Carries a pneumatic tyre on a sewer crawler's driven wheel.

- Tyre: 2.50-4 with inner tube; bead seat 100, 42 between the flanges, flanges 120. Its middle plane lies 24.5 outward from the hub's end face, which is the datum.
- The outer flange is a separate ring with an 81.95 pilot, 2 long, so that the tyre goes on without levers.
- The tube's bent valve leaves at the tyre's middle plane, is 8 thick, and turns outward 25 from the axis.
- Hub: 41.95 diameter, with four M5 threads at (±11, ±11). An M6 screw in the shaft's end must be reached from outside.
- Load: up to 294 N on one wheel, 20 N m of torque.
- Sewage and grit; 400 needed a year.

A small stiff tyre is hard to lever over a fixed flange, so this rim has a flange on the inner side only and is open outward. Six M4 threads in its end face hold the separate ring. The tyre's air pushes on that ring, which can fly off if its screws are loosened under pressure. So "LET AIR OUT BEFORE LOOSENING RING" is engraved on the web's outer side, 4 mm high and 0.3 mm deep. It runs round the hub's screws, in sight through the ring, and leaves off where the valve would hide it.

It is turned from 6061 billet: flange 120 × 5, seat 100 × 42, bored to 82 from outside. The bore centres the ring, lets a tool reach the screws and gives the valve its room. The remaining 9 mm wall is thick enough for the M4 threads.

A 7 mm web carries the wheel. Its inner side is recessed 1.5 mm to centre on the hub, which puts the tyre's middle plane 24.5 from the hub's face. At 20 N m each of the four M5 screws, 15.6 mm out, must hold 20 / 0.0156 / 4 = 320 N by friction between web and hub.

The valve's slot, 9 mm wide, is open to the outer end, so tyre, tube and valve slide on together. Past the valve it leaves a gap 9 mm wide under the tube, which would bulge in and chafe through on sharp edges. So the slot's edges on the seat have a 1 mm radius, and its inner end is round, so that the radius runs on without a corner. A woven rim band, threaded on the valve, covers the gap; it is 28 mm wide, to fill the room between the tyre's beads.

The part in CadQuery (millimetres):

```python
"""Rim. Its origin is the middle of the inner flange's end face, and z runs outward; the hub's end face, the brief's datum, lies at z = 1.5."""

import math
import cadquery as cq


def polar(radius, angle):
    return radius * math.cos(math.radians(angle)), radius * math.sin(math.radians(angle))


def corners(x, y):
    return [(x, y), (-x, y), (-x, -y), (x, -y)]


PITCH = {2: 0.4, 2.5: 0.45, 3: 0.5, 4: 0.7, 5: 0.8, 6: 1, 8: 1.25}
CLEAR = {2: 2.4, 2.5: 2.9, 3: 3.4, 4: 4.5, 5: 5.5, 6: 6.6, 8: 9}
POINT = 140  # angle of the drills
LEAD, EDGE = 0.5, 1  # lead-in of bores, broken edge of the flange
RIM_D, RIM_W, RIM_FLANGE, FLANGE_T, RIM_BORE, RIM_WEB, RIM_RECESS = 100, 42, 120, 5, 82, 7, 1.5  # seat of a 2.50-4 tyre
RIM_L = FLANGE_T + RIM_W
VALVE_SLOT, SLOT_ROUND = 9, 1  # width, and the radius of its edges under the tube
RING_SCREWS = [polar((RIM_D + RIM_BORE) / 4, 30 + 60 * k) for k in range(6)]
HUB_D = 42
HUB_SCREWS, WHEEL_SCREW = corners(11, 11), (6, 9)  # the last: thread, and how far it enters the shaft
WARNING, WARNING_R, WARNING_TURN, WARNING_DEEP = "LET AIR OUT BEFORE LOOSENING RING", 28, 8, 0.3  # text, radius, degrees from letter to letter, depth
LETTER_STEP, LETTER_CUT = (1.1, 1.75), 0.5  # with the cutter's width the letters are 4 high
LETTERS = {"A": "14863 46", "B": "1785 4631", "E": "9713 45", "F": "971 45", "G": "971365", "I": "82", "L": "713", "N": "1739", "O": "17931", "R": "17964 53", "S": "974631",
           "T": "79 82", "U": "7139"}  # strokes from digit to digit of a keypad with 7 8 9 at the top


def Round(line):
    """A line (radius, z) from axis to axis, turned about it."""
    return cq.Workplane("XZ").polyline(line).close().revolve(360, (0, 0), (0, 1))


def tip(d):
    return d / 2 / math.tan(math.radians(POINT / 2))


def tap_depths(d, screw):
    """Depth of the thread and of its core hole for a screw that enters so far."""
    pitch = PITCH[d]
    return round(screw + 1.5 * pitch + 0.1, 1), round(screw + 3 * pitch + 0.3, 1)


def Tapped(d, screw):
    """A blind thread, down from its place, for a screw that enters so far."""
    core, (thread, hole) = d - PITCH[d], tap_depths(d, screw)
    return Round([(0, 0), (d / 2, 0), (d / 2, -thread), (core / 2, -thread), (core / 2, -hole), (0, -hole - tip(core))])


def engraved(text):
    """The cutter's strokes in the web's outer side. The text runs clockwise, the letters' tops outward, and leaves the valve's side free."""
    cuts = []
    for k, letter in enumerate(text):
        turn = 90 + WARNING_TURN * ((len(text) - 1) / 2 - k) - 90 + 90
        place = cq.Location((0, 0, RIM_WEB - WARNING_DEEP), (0, 0, 1), turn)
        for line in LETTERS.get(letter, "").split():
            keys = [divmod(int(digit) - 1, 3) for digit in line]
            points = [((column - 1) * LETTER_STEP[0], WARNING_R + row * LETTER_STEP[1]) for row, column in keys]
            for (ax, ay), (bx, by) in zip(points, points[1:]):
                stroke = cq.Workplane("XY").box(math.hypot(bx - ax, by - ay) + LETTER_CUT, LETTER_CUT, 1, centered=(True, True, False))
                along = cq.Location(((ax + bx) / 2, (ay + by) / 2, 0), (0, 0, 1), math.degrees(math.atan2(by - ay, bx - ax)))
                cuts.append(stroke.val().moved(place * along))
    return cuts


VALVE_Z = FLANGE_T + RIM_W / 2

rim = Round([
    (0, 0),
    (RIM_FLANGE / 2 - EDGE, 0),
    (RIM_FLANGE / 2, EDGE),
    (RIM_FLANGE / 2, FLANGE_T - EDGE),
    (RIM_FLANGE / 2 - EDGE, FLANGE_T),
    (RIM_D / 2, FLANGE_T),
    (RIM_D / 2, RIM_L),
    (0, RIM_L),
]).rotate((0, 0, 0), (0, 0, 1), 180)  # the seat's seam lies clear of the slot

# for the valve; a rim band covers the rest of the slot
slot = (
    cq.Workplane("YZ", origin=(RIM_BORE / 2 - 2, 0, 0))
    .center(0, VALVE_Z + RIM_W / 2)
    .slot2D(RIM_W + VALVE_SLOT, VALVE_SLOT, 90)
    .extrude(RIM_D - RIM_BORE + 4)
)
rim = rim.cut(slot)
rim = rim.edges(
    cq.selectors.BoxSelector((RIM_D / 2 - 1, -VALVE_SLOT, FLANGE_T + 1), (RIM_D / 2 + 1, VALVE_SLOT, RIM_L - 1))
).fillet(SLOT_ROUND)

# a cone, which chamfers the seat's outer end by 1
rim = rim.intersect(Round([(0, -1), (RIM_D / 2 + RIM_L, -1), (RIM_D / 2 - 2, RIM_L + 1), (0, RIM_L + 1)]))

wheel_r, recess_lead = CLEAR[WHEEL_SCREW[0]] / 2, 0.3 * RIM_RECESS
rim = rim.cut(Round([
    (0, 0),
    (HUB_D / 2 + recess_lead, 0),
    (HUB_D / 2, recess_lead),
    (HUB_D / 2, RIM_RECESS),
    (wheel_r + LEAD, RIM_RECESS),
    (wheel_r, RIM_RECESS + LEAD),
    (wheel_r, RIM_WEB - LEAD),
    (wheel_r + LEAD, RIM_WEB),
    (RIM_BORE / 2, RIM_WEB),
    (RIM_BORE / 2, RIM_L - LEAD),
    (RIM_BORE / 2 + LEAD, RIM_L),
    (0, RIM_L),
]))

rim = rim.cut(cq.Workplane("XY").pushPoints(HUB_SCREWS).circle(CLEAR[5] / 2).extrude(RIM_WEB))

tapped = Tapped(4, 7).val()
rim = rim.cut(cq.Workplane("XY").newObject([tapped.moved(cq.Location((x, y, RIM_L))) for x, y in RING_SCREWS]))

rim = rim.cut(cq.Workplane("XY").newObject(engraved(WARNING)))

result = rim
```
